The rear half of a robot's head holds a touch screen and the emergency stop. Origin in the middle of the joint with the front half; x across, y up, z towards the user.

- Front half, at z = 0: outline 220 × 118, corners R14; a locating lip 2 high, 217.4 × 115.4 outside; M4 threads at (±94, ±43), 4 deep.
- Screen: module 165 × 100, visible area 155 × 87, centred. Its lugs, at (±88, ±24), lie 7 behind the glass. A foam frame, squeezed to 0.7, seals the glass.
- The head's floor sits on a flat bar from z = 2 to 37. M5 bolts at x = ±30 and 20 mm cable grommets at x = ±72, all at z = 19.5. The bolts come up through the bar into a tapped steel plate, 110 × 26 × 5, that lies on the floor inside.
- Stop button: 16 mm neck through the roof at x = 55, z = 19.5, pressed with 15 N.
- Depth at most 50. Disinfectant fog.
- 300 a year.

Bosses, a stepped rim and a window in one visible shell call for injection moulding, which 300 a year can bear for a part this small. I use ABS with a 2.5 mm wall and 1° of draft, or 0.56° on the pillars and in their bores. The whole head leans 1° towards the user, so that its drafted floor lies flat on the bar. It is 42 mm deep, which covers the bar with 5 mm to spare.

Everything moulded draws along z. The holes in roof and floor would need side cores, so they are drilled afterwards in a jig: 16.5 mm for the button, 5.5 for the bolts and 20 for the grommets.

Four screen bosses are 7.7 mm high: 7 mm from glass to lug plus 0.7 mm of foam. Their 2.2 mm pilot holes take tapping screws.

At the corners, 11 mm pillars run from the joint to the rear wall. M4 screws drop down their 8 mm bores onto 3 mm floors, so the front half shows no screws. The rim is stepped 2.3 mm deep with 0.2 mm of play, and takes the front half's lip. That locates the halves but does not seal them: fog can creep through the 0.2 mm gap to the screen's electronics and the button's contacts. A 1.5 mm bead of neutral-cure silicone must go into the step, all round, before the halves are screwed together. Fog also enters the bar by the 11 mm key holes under the bolts, and rises through the grommets, whose 14 mm bores hold only one or two cables of 4 to 5 mm. These bores must be filled round the cables with the same silicone, while the head is still open at the front.

CAD program (build123d, mm):

```python
"""Head back."""

from functools import cache
from math import radians, tan
from build123d import *

def four(x, y, at=(0, 0)):
    return [(at[0] + i * x, at[1] + j * y) for j in (-1, 1) for i in (1, -1)]


DRAFT = 1
LEAN = tan(radians(DRAFT))
CLEAR = {3: 3.4, 4: 4.5, 5: 5.5, 6: 6.6}
SMALL_HOLE = 20
HOOP_Y = 217.5
HEAD_BOLT = 30
HEAD_WAY = 72
HEAD_W, HEAD_H, HEAD_R, HEAD_WALL, HEAD_EDGE = 220, 118, 14, 2.5, 7
BACK_DEPTH = 42
HEAD_Y = 198
HEAD_SCREWS = four(94, 43)
BOSS_ROOT = 0.7
LIP_H = 2
LIP_T = 1.2
PILLAR_D = 11
PILLAR_BORE = 8
PILLAR_FLOOR = 3
SCREEN_VIEW = (155, 87)
SCREEN_SCREWS = four(88, 24)
SCREEN_BOSS = 7.7
SCREEN_PILOT = 2.2
STOP_X = 55
STOP_HOLE = 16
ON = (Align.CENTER, Align.CENTER, Align.MIN)
UNDER = (Align.CENTER, Align.CENTER, Align.MAX)
CUT = Mode.SUBTRACT


def head_wall(x, up):
    """A place on the roof (up = 1) or floor (-1) of the head's back shell, over the middle of the bar, z outward."""
    depth = HOOP_Y - HEAD_Y
    return Pos(x, up * (HEAD_H / 2 - depth * LEAN), depth) * Rot(-up * (90 - DRAFT), 0, 0)


HEAD_HOLES = ([(head_wall(STOP_X, 1), STOP_HOLE + 0.5)] + [(head_wall(x, -1), CLEAR[5]) for x in (HEAD_BOLT, -HEAD_BOLT)]
              + [(head_wall(x, -1), SMALL_HOLE) for x in (HEAD_WAY, -HEAD_WAY)])


def holes(points, d, plane=Plane.XY, reach=10):
    """Round holes through whatever lies within reach of the plane."""
    with Locations(plane):
        with Locations(*points):
            Cylinder(d / 2, 2 * reach, mode=CUT)


def level(part, z):
    """The edges of a part that lie at one height."""
    return [e for e in part.edges() if abs(e.bounding_box().min.Z - z) + abs(e.bounding_box().max.Z - z) < 1e-3]


def head_form(depth, inset):
    """One half of the head from the parting plane up, or with an inset the room inside it."""
    with BuildPart() as form:
        with BuildSketch():
            RectangleRounded(HEAD_W - 2 * inset, HEAD_H - 2 * inset, HEAD_R - inset)
        extrude(amount=depth - inset, taper=DRAFT)
        fillet(level(form, depth - inset), HEAD_EDGE - inset)
    return form.part


def roots(part, z, bosses):
    """The circles in which bosses meet the wall at height z."""
    return [e for e in level(part, z) if e.is_closed and any((e.arc_center - Vector(*p, z)).length < 0.01 for p in bosses)]


def head_lip(play):
    with BuildSketch() as lip:
        inset = HEAD_WALL - LIP_T - play
        RectangleRounded(HEAD_W - 2 * inset, HEAD_H - 2 * inset, HEAD_R - inset)
        if not play:
            RectangleRounded(HEAD_W - 2 * HEAD_WALL, HEAD_H - 2 * HEAD_WALL, HEAD_R - HEAD_WALL, mode=CUT)
    return lip.sketch


@cache
def head_back_moulding():
    inner = BACK_DEPTH - HEAD_WALL
    with BuildPart() as back:
        add(head_form(BACK_DEPTH, 0))
        add(head_form(BACK_DEPTH, HEAD_WALL), mode=CUT)
        extrude(head_lip(0.2), amount=LIP_H + 0.3, mode=CUT)
        with BuildSketch(Plane.XY.offset(inner)):
            RectangleRounded(*SCREEN_VIEW, 2)
        extrude(amount=HEAD_WALL, mode=CUT)
        with Locations(*HEAD_SCREWS):
            Cone(PILLAR_D / 2, PILLAR_D / 2 + (inner + 1) * LEAN / 1.8, inner + 1, align=ON)
        fillet(roots(back, inner, HEAD_SCREWS), BOSS_ROOT)
        with Locations(*HEAD_SCREWS):
            Cylinder(CLEAR[4] / 2, PILLAR_FLOOR, align=ON, mode=CUT)
            with Locations((0, 0, PILLAR_FLOOR)):
                Cone(PILLAR_BORE / 2, PILLAR_BORE / 2 + BACK_DEPTH * LEAN / 1.8, BACK_DEPTH, align=ON, mode=CUT)
        with Locations(*[(x, y, inner) for x, y in SCREEN_SCREWS]):
            Cone(3, 3 + SCREEN_BOSS * LEAN, SCREEN_BOSS, align=UNDER)
            Cylinder(SCREEN_PILOT / 2, SCREEN_BOSS, align=UNDER, mode=CUT)
    return back.part


@cache
def make_head_back():
    with BuildPart() as back:
        add(head_back_moulding())
        for place, d in HEAD_HOLES:
            holes([(0, 0)], d, Plane(place), 4)
    return back.part


result = make_head_back()
```
